Front housing and motor mount of a two-stage 40 mm fan; 100,000 a year. Datum: z = 0 where it meets the rear housing, z = 30 at the air inlet; x right, y up, seen from the inlet.

- Four M3 ties run through on a 32 mm square, 250 N each.
- Rear housing: a 1.8 mm peg, 1.5 long, enters at (12.4, -17.2); a 1.95 hole awaits one at (12.4, 17.2).
- Inlet side: pegs 1.8 × 1.5 enter at (12.4, 17.2) and (-12.4, -17.2).
- Holds a brass bearing tube on the axis from z = 0: 10 mm diameter, grooved to 9 at z = 1.1 to 2.1.
- Rotor: 18.55 mm radius from z = 6.6 to 23.8, five blades, 20,000 rpm; hub 25 mm from z = 6.
- Circuit board, 0.8 thick, rests at z = 3.2. Four soldered leads, 0.9 mm thick, leave at radius 9 toward 210°. A 1.4 mm hole at radius 8, 314°, fixes its angle.
- Air to 45 °C, warm motor; V-0.

The frame must hold a fast motor stiffly while blocking little air. I mould it in PBT-GF30 V0 round the brass tube; plastic fills the tube's groove and locks it.

- Three struts carry the motor, a number with no common factor with five blades. They are 2 mm wide, except for a 6 mm one that carries the leads. All are 3.2 mm high, level with the boss, and run on to it for stiffness.
- The lead strut has a channel 4 × 1.3 mm, open at z = 0: four leads lie side by side, and the rear housing closes it with a like channel, which holds its own four leads. A window under the solder pads leaves room for the joints.
- The bore grows from 18.85 mm radius by 0.6° of draft, so the blades clear it by 0.37 to 0.55 mm.
- Between flanges of 4 and 5 mm the body is cut to a round waist, which saves plastic and evens the walls.
- A 1.2 mm pin turns the board to its angle.

The model, in CadQuery:

```python
"""Intake frame."""

from math import cos, radians, sin, tan
import cadquery as cq

DRAFT, FULL_DRAFT = 0.6, 1
SLOPE, FULL_SLOPE = tan(radians(DRAFT)), tan(radians(FULL_DRAFT))
FAN, FAN_R = 40, 4
TIE_PITCH, TIE_HOLE = 32, 3.4  # standard face of a 40 mm fan, M3
INTAKE_L = 30
MID_FLANGE, END_FLANGE, WAIST_R = 4, 5, 20.9
NOTCH_TOP, NOTCH_FOOT = 8, 13.3  # way for the leads, below the axis on the left; it leaves a land on both sides for a tape over the leads
FLUTE_W, FLUTE_DEEP = 2, 0.8
BORE_R = 18.85
BASE_D, BASE_T, BOSS_D, BOSS_H = 24, 1.5, 12.6, 3.2
STRUTS, STRUT_W = 3, 2  # no factor in common with five blades; as high as the boss and run on to it, they keep the motor's resonance above its top speed
LEAD_ANGLE, LEAD_STRUT_W, CHANNEL_W, CHANNEL_H = 210, 6, 4, 1.3
WINDOW_L, WINDOW_W, WINDOW_WALL = 3, 7, 2  # under the lead pads; its walls carry the lead strut on
PEG_D, PEG_H, PEG_AT, PEG_HOLE = 1.8, 1.5, (12.4, 17.2), 1.95  # pegs line this frame up with its neighbours at both ends
INDEX_D = 1.2
INDEX_R = 8
INDEX_ANGLE = 104
BEARING_D = 7
BEARING_W = 3
TUBE_D, TUBE_L, TUBE_BORE, FOOT_D, TUBE_SEAT = 8.6, 17, 6, 10, BEARING_D + 0.02  # room for retaining compound
KEY_D, KEY_W, KEY_Z, LEAD_IN = 9, 1, 1.1, 0.2
BEARING_Z = (2.5, TUBE_L - BEARING_W)
CORE_Z = 8
DRIVER_T = 0.8
PAD_R = 9
HUB_R = 12.5
TIES = [(x * TIE_PITCH / 2, y * TIE_PITCH / 2) for x in (-1, 1) for y in (-1, 1)]
PEGS = [(side * PEG_AT[0], side * PEG_AT[1]) for side in (1, -1)]
INDEX_AT = (INDEX_R * cos(radians(INDEX_ANGLE)), INDEX_R * sin(radians(INDEX_ANGLE)))
ON_FLOOR = (True, True, False)


def turned(profile):
    """A solid of revolution about z, from (r, z) corners."""
    return cq.Workplane("XZ").polyline(profile).close().revolve(360, (0, 0, 0), (0, 1, 0))


def frame_body(length, hand):
    """Two square flanges and the round waist between them; hand is 1 for the intake, -1 for the exhaust."""
    lean, waist_top = 8 * FULL_SLOPE, length - END_FLANGE
    body = cq.Workplane("XY").box(FAN, FAN, length, centered=ON_FLOOR).edges("|Z").fillet(FAN_R)
    body = body.cut(turned([(WAIST_R, MID_FLANGE), (WAIST_R + 8, MID_FLANGE - lean), (WAIST_R + 8, waist_top + lean), (WAIST_R, waist_top)]))
    # notch for the leads
    notch_h = waist_top - 1 if hand > 0 else length
    notch = (
        cq.Workplane("XY")
        .polyline([(-FAN / 2 - 1, -hand * NOTCH_TOP), (-FAN / 2 - 1, -hand * (NOTCH_FOOT + 0.1)), (-15, -hand * NOTCH_FOOT), (-15, -hand * NOTCH_TOP)])
        .close()
        .extrude(notch_h)
        .cut(cq.Workplane("XY").circle(WAIST_R).extrude(notch_h))
    )
    body = body.cut(notch)
    if hand > 0:  # flute in the front flange
        flute = cq.Workplane("XY").box(2 * FLUTE_DEEP, FLUTE_W, END_FLANGE + 1, centered=ON_FLOOR)
        body = body.cut(flute.translate((-FAN / 2, -NOTCH_FOOT - FLUTE_W / 2, waist_top - 1)))
    return body


def along_lead(part, hand):
    """Turn a part from the x axis to the direction of the leads."""
    return part.rotate((0, 0, 0), (0, 0, 1), hand * LEAD_ANGLE)


def lead_channel(hand):
    channel = cq.Workplane("XY").box(FAN / 2, CHANNEL_W, CHANNEL_H, centered=(False, True, False))
    return along_lead(channel.translate((PAD_R, 0, 0)), hand)


def make_spider():
    """Boss, window walls and struts, with the lead strut along x."""
    spider = (
        cq.Workplane("XY")
        .box(BORE_R, WINDOW_W + 2 * WINDOW_WALL, BOSS_H, centered=(False, True, False))
        .intersect(cq.Workplane("XY").circle(HUB_R).extrude(BOSS_H))
        .union(cq.Workplane("XY").circle(BOSS_D / 2).extrude(BOSS_H))
    )
    strut = cq.Workplane("XY").box(BORE_R + 0.5, STRUT_W, BOSS_H, centered=(False, True, False))
    for i in range(STRUTS):
        spider = spider.union(strut.rotate((0, 0, 0), (0, 0, 1), i * 360 / STRUTS))
    return spider.union(cq.Workplane("XY").box(BORE_R + 0.3, LEAD_STRUT_W, BOSS_H, centered=(False, True, False)))


def make_bearing_tube():
    seat, bore, foot, key, neck = (d / 2 for d in (TUBE_SEAT, TUBE_BORE, FOOT_D, KEY_D, TUBE_D))
    low, high = BEARING_Z[0] + BEARING_W, BEARING_Z[1]
    return turned([(seat, LEAD_IN), (seat + LEAD_IN, 0), (foot, 0), (foot, KEY_Z), (key, KEY_Z), (key, KEY_Z + KEY_W), (foot, KEY_Z + KEY_W), (foot, CORE_Z), (neck, CORE_Z),
                   (neck, TUBE_L - LEAD_IN), (neck - LEAD_IN, TUBE_L), (seat + LEAD_IN, TUBE_L), (seat, TUBE_L - LEAD_IN), (seat, high), (bore, high), (bore, low), (seat, low)])


length = INTAKE_L
hand = 1

window = cq.Workplane("XY").box(WINDOW_L, WINDOW_W, BOSS_H, centered=ON_FLOOR).translate((PAD_R, 0, 0))
index = cq.Workplane("XY").center(*INDEX_AT).circle(INDEX_D / 2).extrude(BOSS_H + DRIVER_T)

frame = (
    frame_body(length, hand)
    .cut(cq.Workplane(obj=cq.Solid.makeCone(BORE_R, BORE_R + length * SLOPE, length)))
    .union(cq.Workplane("XY").circle(BASE_D / 2).extrude(BASE_T))
    .union(along_lead(make_spider(), hand))
    .cut(lead_channel(hand))
    .cut(along_lead(window, hand))
    .union(along_lead(index, hand))
    .cut(cq.Workplane("XY").circle(KEY_D / 2).extrude(BOSS_H))
    .cut(make_bearing_tube())
    .cut(cq.Workplane("XY").pushPoints(TIES).circle(TIE_HOLE / 2).extrude(length))
)

# each frame's peg enters the other's hole
frame = frame.union(cq.Workplane("XY", origin=(*PEG_AT, -PEG_H)).circle(PEG_D / 2).extrude(PEG_H))
for z, points in ((0, [(PEG_AT[0], -PEG_AT[1])]), (length, [(x, hand * y) for x, y in PEGS])):
    holes = cq.Workplane("XY", origin=(0, 0, z)).pushPoints(points).circle(PEG_HOLE / 2).extrude(PEG_H + 0.5, both=True)
    frame = frame.cut(holes)

result = frame
```
